- Holds four traction batteries down on the floor of a tracked machine without suspension.
- The batteries stand in a row 314 mm long, each 181 mm wide across the row and 167 mm high. Together they weigh 20 kg.
- Two M8 bolts come up from under the floor on the row's centre line, 326 mm apart, one beyond each end. Their heads are turned from below; the rear one's upper end is out of reach.
- A 4 mm rubber pad lies between the part and the cases.
- The terminals, 12 mm in diameter, stand 70 mm to one side of the centre line.
- An electrics tray and its support cover the rear two thirds of the row and leave 28 mm above the cases.
- Jolts may throw the batteries up with twice their weight, about 390 N.
- Damp, with some acid vapour. 300 a year.

Because no hand reaches the rear bolt's upper end, a loose nut is out: the part itself has to be the nut. I make it a flat bar, laser-cut from 8 mm S235, with an M8 thread tapped at each end. Eight millimetres gives the thread a full diameter of length. A plain thread doesn't lock, and over the rubber the bolts can be drawn only lightly, so jolts could turn them out and free the batteries: both go in with medium thread locker. A spanner still undoes them from below, and they get fresh locker each time they have been out.

The same thickness settles the bending. With 390 N spread over the 326 mm between the bolts, the moment is 390 × 0.326 / 8 = 16 Nm. A section 30 mm wide and 8 mm thick has 320 mm³, so the stress is 50 MPa. At 4 mm it would be about 200 MPa, close to yield.

The 30 mm width stays 49 mm away from the terminals. The bar is 350 mm long, which leaves 12 mm beyond each hole's centre, and its corners are rounded to 8 mm. It is zinc plated, with the threads masked.

The model, in FreeCAD:

```python
"""Battery clamp. Two bolts from under the floor draw it down on the traction batteries.

x runs across the row from its centre line, y forward from a point 20 mm ahead of the rear bolt, z up from the bar's underside.
"""

import FreeCAD as App
import Part
from FreeCAD import Vector

UP = Vector(0, 0, 1)
LUG_T = 8
PACK_BOLT_Y = -20
BATTERY = (77, 181, 167)
PACK_PLAY = 2
BATTERY_PITCH = BATTERY[0] + PACK_PLAY
PACK_BOLTS_Y = (PACK_BOLT_Y, PACK_BOLT_Y + 8 + PACK_PLAY + 4 * BATTERY_PITCH)
PACK_BAR_W = 30


def block(xs, ys, zs, radius):
    """A block between limits, with the upright edges rounded."""
    (x0, x1), (y0, y1), (z0, z1) = sorted(xs), sorted(ys), sorted(zs)
    solid = Part.makeBox(x1 - x0, y1 - y0, z1 - z0, Vector(x0, y0, z0))
    upright = [e for e in solid.Edges if e.BoundBox.ZLength > (z1 - z0) / 2]
    return solid.makeFillet(radius, upright)


def drill(shape, diameter, start, way, depth):
    return shape.cut(Part.makeCylinder(diameter / 2, depth, start, way))


part = block((-PACK_BAR_W / 2, PACK_BAR_W / 2), (PACK_BOLTS_Y[0] - 12, PACK_BOLTS_Y[1] + 12), (0, LUG_T), 8)
for y in PACK_BOLTS_Y:
    part = drill(part, 8, Vector(0, y, 0), UP, LUG_T)  # tapped M8; the bolts go in with medium thread locker

result = part
Part.show(result)
```
